The waste tank of a scrubbing robot works under suction, and its flat roof would sag. One upright stay is wanted between floor and roof.

- Suction: 15 kPa on a roof of about 80,600 mm². Another pipe in the tank shares the load, so take 600 N on the stay.
- The tank is HDPE with 5 mm walls, 229 mm from the underside of the floor to the top of the roof.
- Floor and roof are cut with the same 32 mm tool as the tank's other pipes, one hole above the other.
- The joints must stay tight in water with detergent.
- Yearly need: 1,200.

Suction pushes roof and floor together, so the stay is a strut. A pipe is stiffer against buckling than a rod of the same weight, and it fills the 32 mm holes.

With a 2 mm wall the section is 188 mm², so 600 N gives 3.2 MPa. Taking 800 MPa for the stiffness of HDPE, it would buckle at about 3.2 kN over 229 mm, five times the load.

HDPE welds to the tank, which makes both joints tight without seals. The length equals the tank's height over floor and roof, so each end comes flush with an outer face, where the weld can be reached. Sawing stock pipe square is all the work there is.

CAD program (CadQuery, mm):

```python
"""Stay pipe."""

import cadquery as cq

HEAVY = 4
TANK_DECK_Z = 252
TANK_DECK_TOP = TANK_DECK_Z + HEAVY
PAD = (56, 28, 5)
TANK_Z = (TANK_DECK_TOP + PAD[2], 486)
WASTE_TOP = 490
PIPE_D = 32
PIPE_WALL = 2
STAY_LONG = WASTE_TOP - TANK_Z[0]
outside = PIPE_D
bore = PIPE_D - 2 * PIPE_WALL
high = STAY_LONG

result = cq.Workplane("XY").circle(outside / 2).circle(bore / 2).extrude(high)
```
